The sole of a bevelling tool is moved up and down to set the cutting depth; this sleeve carries it. Heights are from the sleeve's lower face at the 5 mm setting. It moves down 5 mm and up 1.3 mm from there.

- Sole plate: three M4 screws on a 52 mm circle.
- Fixed barrel inside: M52 x 1.5 thread from 36.7 to 59.2. Below it a 48.8 mm land ends at 21.2 and carries a 1.5 mm O-ring, centred at 23.4 in a 46.5 mm groove.
- Cutter, 36 mm across, turning inside up to 11.2.
- Clamp ring, 57 mm bore and 12 mm high, split at one side and closed by a lever. It must lock the sleeve to the barrel.
- Dial ring above it, 55.1 mm bore, with an M4 set screw.

A 250 N push at the sole's rim, 59 mm out, must not shake it. Chips everywhere. 3,000 a year.

A fine thread that is turned by hand and then locked suits steel: C45, turned from tube and blacked.

The thread is 22.5 mm long, so at the lowest setting 13.5 mm, nine turns, still hold the 15 N m from the sole's rim. Below it a smooth 49 mm bore squeezes the O-ring by 17% over the whole travel, with a taper above so that the ring enters unhurt.

To lock it, two slots 1.5 mm wide and a 5 mm slit free two tongues, 9 mm high, in the threaded wall. Only 2.5 mm thick there, they bend when the clamp ring closes and grip the barrel's thread. The ring rests on the shoulder of a 63 mm band. Above, a 55 mm seat takes the dial.

At the foot the bore narrows to 42 mm. That clears the cutter and leaves a 9 mm wall for the M4 threads, tapped 9 mm deep.

CAD program (CadQuery, mm):

```python
"""Deck body: the sleeve. Its lower face, from which the brief's heights count, lies at z = 24.8."""

import cadquery as cq

DECK_THREAD = 52
DECK_TOP = 24.8
DECK_SCREWS = 3
DECK_PCD = 52
DECK_TAP = 9
DECK_DRILL = 11
BAND_D = 63
RING_Z = 63
BODY_TOP = 85
BODY_THREAD = (57.5, 80)
DECK_MINOR = 50.4
O_RING_BORE = 49
BODY_OUT = [(60.5, DECK_TOP, 0.4), (60.5, 42.5), (BAND_D, 43.5), (BAND_D, RING_Z, 0.4), (57, RING_Z), (57, 74, 0.3), (55, 74), (55, BODY_TOP, 0.3)]
BODY_IN = [(42, DECK_TOP, 0.5), (42, 38), (O_RING_BORE, 38), (O_RING_BORE, 54), (DECK_MINOR, 56), (DECK_MINOR, BODY_THREAD[0]),
           (DECK_THREAD, BODY_THREAD[0]), (DECK_THREAD, BODY_THREAD[1]), (52.4, BODY_THREAD[1]), (52.4, BODY_TOP, 0.3)]
SLOTS, SLOT_W, SLOT_Y, SLIT_W = (RING_Z, 73.5), 1.5, 9.5, 5  # free two threaded tongues, which the clamp ring bends onto the barrel


def revolved(points):
    """A solid about z, through (radius, z)."""
    return cq.Workplane("XZ").polyline(points).close().revolve(360, (0, 0, 0), (0, 1, 0))


def chamfered(contour, inside=False):
    """A turned contour as plain (diameter, z), its chamfers worked in."""
    points = []
    for k, (d, z, *size) in enumerate(contour):
        if not size:
            points.append((d, z))
            continue
        across = (d + size[0] * (2 if inside else -2), z)
        starts = k == 0 or contour[k - 1][1] == z
        points += [across, (d, z + size[0])] if starts else [(d, z - size[0]), across]
    return points


def turned(outside, inside):
    bore = chamfered(inside, True)
    return revolved([(d / 2, z) for d, z in chamfered(outside) + bore[::-1]])


body = turned(BODY_OUT, BODY_IN)

for z in SLOTS:
    body = body.cut(
        cq.Workplane("XY", origin=(0, SLOT_Y, z)).box(BAND_D, BAND_D, SLOT_W, centered=(True, False, False))
    )
body = body.cut(
    cq.Workplane("XY", origin=(0, SLOT_Y, SLOTS[0])).box(SLIT_W, BAND_D, SLOTS[1] - SLOTS[0], centered=(True, False, False))
)

screw_hole = revolved([(0, 0), (2, 0), (2, DECK_TAP), (1.65, DECK_TAP), (1.65, DECK_DRILL), (0, DECK_DRILL + 1)]).val()  # M4
body = body.cut(
    cq.Workplane("XY", origin=(0, 0, DECK_TOP))
    .polarArray(DECK_PCD / 2, 0, 360, DECK_SCREWS)
    .eachpoint(lambda place: screw_hole.moved(place))
)

result = body
```
